Please design the cushion that brings a rocking hitch yoke back to level. There is one under each end of the yoke, so 2,000 a year.

The yoke's underside has a flat round recess, 42 mm across and 4 mm deep. Measure down from that seat: the steel beam below is 18.3 mm away when the yoke is level, 13.9 mm at full lean towards this side, and about 22.8 mm at full lean the other way. Both cushions should touch the beam at level.

In the middle of the seat a 14 mm hole goes up through an 8 mm floor, with at least 10 mm free above. The cushion is pushed in from below by hand and must not fall out when its side lifts. A solid stop takes the real load at full lean. It meets rain, salt, sunlight and some grease.

Weather and grease point to chloroprene rubber. The pad is 38.1 mm across, which leaves about 2 mm round it in the recess, and 19.05 mm high. At level it is squeezed by 0.8 mm, so it touches the beam. At full lean it is squeezed by 5.1 mm, or 27%.

A stem holds it without screws or glue. At 14.4 mm it is slightly tight in the 14 mm hole. A barb 15.4 mm across starts 9 mm above the seat, so it springs out 1 mm above the 8 mm floor. The tip narrows to 13.4 mm to find the hole, and ends 5 mm above the floor.

Compression moulding needs only a small mould, which 2,000 a year can bear. It parts across the stem's axis, at the seat, which keeps flash off the stem and the pad's lower face. The barb stands out only 0.5 mm a side from the stem, so the soft rubber pulls out of the mould past it. The pad's lower edge has a 1 mm radius.

CAD program (CadQuery, mm):

```python
"""Bumper."""

import cadquery as cq

IN = 25.4
FLOOR = 12
BUMPER_D = 1.5 * IN
BUMPER_H = 0.75 * IN
BUMPER_R = 1
SPOT_DEPTH = 4
STEM_D = 14.4
STEM_H = 13
BARB = 0.5
BARB_Z = FLOOR - SPOT_DEPTH + 1

# the stem's barb springs out above the floor of the yoke
stem = (
    cq.Workplane("XZ")
    .polyline([
        (0, 0),
        (STEM_D / 2, 0),
        (STEM_D / 2, BARB_Z),
        (STEM_D / 2 + BARB, BARB_Z + BARB),
        (STEM_D / 2 - BARB, STEM_H),
        (0, STEM_H),
    ])
    .close()
    .revolve(360, (0, 0), (0, 1))
)

bumper = (
    cq.Workplane("XY")
    .circle(BUMPER_D / 2)
    .extrude(-BUMPER_H)
    .faces("<Z")
    .edges()
    .fillet(BUMPER_R)
    .union(stem)
)

result = bumper
```
